To let an animatronic head turn, a 12 mm upright shaft must be held in two flanged ball bearings, 21 mm outside and 5 mm wide, on a 6 mm neck plate. The plate has a 28.3 mm hole on the shaft's axis and three evenly spaced 4.5 mm holes 18.5 mm from it, and a loose clamping ring 12 mm thick with the same holes lies underneath; a coupling starts 17 mm below the plate, and the head's yoke 13 mm above it. Head and neck put up to 5 N m of tipping on the bearings, in dry indoor use, and 12 of these housings are needed a year.

The bearings must share one line, and the surest way is a single bore through a single piece. So this is a turned ring of 6061 aluminium, bored right through at 20.99 mm for a light press fit.

A 28 mm spigot drops through the plate and the ring and ends level with the ring's underside. A 46 mm flange, 10 mm thick, rests on the plate. Three M4 threads in the flange let screws from below clamp ring, plate and collar together. They sit midway between the spigot and the rim, with 2.5 mm of metal either way.

The collar is 28 mm long overall, which puts the bearing centres about 25 mm apart. The tipping load is then 5 / 0.025 = 200 N on each bearing. With their 1.1 mm flanges outside, the bearings still clear the coupling and the yoke.

CAD program (build123d, mm):

```python
"""Neck collar, drawn upside down: z = 0 is the flange's top face in use, and Z points down. One bore takes both bearings. The flange's other face, z = 10, lies on the neck plate, and the spigot passes down through it."""

import math
from build123d import *

LEAD_IN, SEAT_PRESS = 0.4, 0.01  # the bearings' seat is K7, drawn 0.01 under their outside
Z = Vector(0, 0, 1)
BEARINGS = {"F6801": (12, 21), "F6803": (17, 26)}  # bore, outside; 5 wide
NECK_PLATE_Z = 464
NECK_PLATE_T = 6
COLLAR = (46, 10)
COLLAR_SPIGOT = 28
COLLAR_RING_T = 12
COLLAR_CIRCLE = 18.5


def polar(r, degrees):
    return r * math.cos(math.radians(degrees)), r * math.sin(math.radians(degrees))


def ring(r, count, start=0):
    return [polar(r, start + 360 * k / count) for k in range(count)]


def at_height(spots, z):
    return [(x, y, z) for x, y in spots]


def drill(spots, along, d, depth, point=False):
    """Holes from spots along a direction; a blind one ends in the drill's point."""
    tools = [Solid.make_cylinder(d / 2, depth, Plane(p, z_dir=along)) for p in spots]
    if point:
        tools += [Solid.make_cone(d / 2, 0, 0.3 * d, Plane(Vector(p) + along * depth, z_dir=along)) for p in spots]
    add(tools, mode=Mode.SUBTRACT)


def lead_in(spots, along, d, size=LEAD_IN):
    add([Solid.make_cone(d / 2 + size, d / 2, size, Plane(p, z_dir=along)) for p in spots], mode=Mode.SUBTRACT)


def ream(start, along, d, depth):
    """A seat right through, with a lead-in at both ends."""
    drill([start], along, d, depth)
    lead_in([start], along, d)
    lead_in([Vector(start) + along * depth], -along, d)


def turned(profile, lead_in=LEAD_IN):
    """A round body along Z from steps (diameter, from, to), with both ends chamfered; a gap between two steps is a taper."""
    points = [(d / 2, z) for d, a, b in profile for z in (a, b)]
    (r, a), (s, b) = points[0], points[-1]
    points = [(0, a), (r - lead_in, a), (r, a + lead_in), *points[1:-1], (s, b - lead_in), (s - lead_in, b), (0, b)]
    add(Solid.revolve(Face(Wire.make_polygon([(r, 0, z) for r, z in points])), 360, Axis.Z))


COLLAR_SCREWS = ring(COLLAR_CIRCLE, 3, 60)
COLLAR_LOW, COLLAR_HIGH = NECK_PLATE_Z - COLLAR_RING_T, NECK_PLATE_Z + NECK_PLATE_T + COLLAR[1]

long = COLLAR_HIGH - COLLAR_LOW
with BuildPart() as collar:
    turned([(COLLAR[0], 0, COLLAR[1]), (COLLAR_SPIGOT, COLLAR[1], long)], 1)
    ream((0, 0, 0), Z, BEARINGS["F6801"][1] - SEAT_PRESS, long)
    drill(at_height(COLLAR_SCREWS, 0), Z, 4, COLLAR[1])

result = collar.part
```
